**Part of a coolant unit's fill set; 100 a year.** It closes the open end of a pump stand and shields the pump's motor from drips.

Datum: deck surface, the stand's end face and its left side.
- Stand: folded 3 mm stainless, 222 mm wide, 137 high; the end is open.
- Motor: 108 mm in diameter, lying on the stand, axis 152 from the left and 200 up, from 38 to 208 behind the end face.
- Motor's drive box: 2 to 80 from the left, 139 to 278 up. It sticks out 27 mm past the end face.
- Pipe that may drip: runs above the motor's axis, underside 447 up. It drops to the pump, its near side 220 behind the end face.
- Brace: a 3 mm plate on the stand, 212 from the left, 150 deep, top edge 394 up. It can carry the part.
- Cable coupler with an M20 thread: to sit in the closed end, below the stand's top.

Indoors, with glycol drips.

One blank with one bend does both jobs. It is 304 stainless, 3.04 mm, like the stand that it is welded to: laser-cut, folded and powder-coated after welding.

The lower part, 222 × 137 mm, covers the stand's end. From its right side a post 45 mm wide rises to a panel 131 mm wide, whose top folds back 210 mm as a roof on the brace, 397 mm above the deck and 50 below the pipe.

The cut-out beside the post lets the drive box stick out. The panel starts 91 mm from the left and 297 up, so it clears the box by 11 mm at the side and 19 above.

The roof covers the motor's whole width and length. If it were only as deep as the brace, 150 mm, 58 mm of the motor would lie bare under the pipe. At 210 mm it reaches 2 mm past the motor and stops 10 short of the pipe's drop; its last 60 mm overhang the brace. The union nut at the pipe's lower end reaches 7 mm under the roof's edge, so the pipe goes on and off from the side, not from above. A 20.4 mm hole takes the cable coupler. Below it is a window of 86 × 60 mm.

The part in OpenSCAD (millimetres):

```openscad
/*
Hood. Closes the stand's end, and keeps drips off the fill pump's motor.

The stand's left side is at x = 100, its end face at y = 0 and the deck surface at z = 0.
DECK_Z, STAND_Z and HOOD_TOP are heights above the floor.
*/

$fn = 96;
eps = 0.01;

THICK = 3.04;
DECK_Z = 125;
STAND_X = [100, 322];
STAND_Z = 262;
HOOD_X = 191;
HOOD_TOP = 522;
HOOD_POST = 45;
HOOD_ROOF = 210;
SOCKET = [HOOD_X + 15, 0, 110];

left = STAND_X[0];
right = STAND_X[1];
top = HOOD_TOP - DECK_Z;
shelf = STAND_Z - DECK_Z;
post = right - HOOD_POST;

function arc(centre, r, from, to, n = $fn / 4) =
    [for (i = [0:n]) let (a = from + (to - from) * i / n) centre + r * [cos(a), sin(a)]];

module roof() {
    bend = [THICK, top - 2 * THICK];
    translate([HOOD_X, 0, 0])
        rotate([90, 0, 90])
            linear_extrude(right - HOOD_X)
                polygon(concat(
                    [[HOOD_ROOF, top]],
                    arc(bend, 2 * THICK, 90, 180),
                    [[-THICK, top - 100], [0, top - 100]],
                    arc(bend, THICK, 180, 90),
                    [[HOOD_ROOF, top - THICK]]
                ));
}

module plate() {
    // the post runs eps into the roof's skirt
    rotate([90, 0, 0])
        linear_extrude(THICK)
            polygon([
                [left, 0], [right, 0], [right, top - 100 + eps],
                [post, top - 100 + eps], [post, shelf], [left, shelf]
            ]);
}

module window() {
    translate([(HOOD_X + post) / 2, 0, 55])
        rotate([90, 0, 0])
            linear_extrude(16, center = true)
                offset(r = 4) offset(delta = -4)
                    square([post - HOOD_X, 60], center = true);
}

module socket() {
    translate(SOCKET)
        rotate([90, 0, 0])
            cylinder(d = 20.4, h = 28, center = true);
}

module hood() {
    difference() {
        union() {
            plate();
            roof();
        }
        window();
        socket();
    }
}

hood();
```
